Spilt liquid from a heated tray has to leave a bench instrument without touching the electronics below. The tray's basin floor is 132.5 mm above the bench and 3 thick, with an 8.1 mm hole. Straight below it are 9 mm holes in a deck, from 109.5 down to 103.5, and in the case's floor, from 11.5 down to 10. The liquid is mostly water and buffer, at times 70% ethanol, and the tray's heater can reach 65 °C. There is no load but the tube's own weight. Make 600 a year.

A straight drop needs only a straight tube, sawn from stock and glued into the tray. It is 8 mm outside, which fits the tray's hole with 0.1 play for glue and leaves 0.5 all round in the deck and floor. The 6 mm bore keeps a 1 mm wall.

The length is 126.5. The top is flush with the basin's floor, since a raised end would hold back a puddle. The bottom ends 6 above the bench, which is 4 below the case's floor, so drips fall clear and can't creep back along the sheet.

ABS stands 65 °C with some 30 degrees in hand, and carries far less heat out of the tray than a metal tube would. Ethanol only runs through now and then; long soaking is still to be tested.

The part in CadQuery (millimetres):

```python
"""Drain tube, upright. Its lower end is at z = 0, which is 6 mm above the bench."""

import cadquery as cq

FOOT_H = 10
DECK = 109.5
LONG_SPACER = 20
TRAY_T = 6
BASIN_DEPTH = 3
BASIN_Z = DECK + LONG_SPACER + TRAY_T - BASIN_DEPTH
DRAIN_Z, DRAIN_D, DRAIN_BORE = FOOT_H - 4, 8, 6


result = (
    cq.Workplane("XY")
    .circle(DRAIN_D / 2)
    .circle(DRAIN_BORE / 2)
    .extrude(BASIN_Z - DRAIN_Z)
)
```
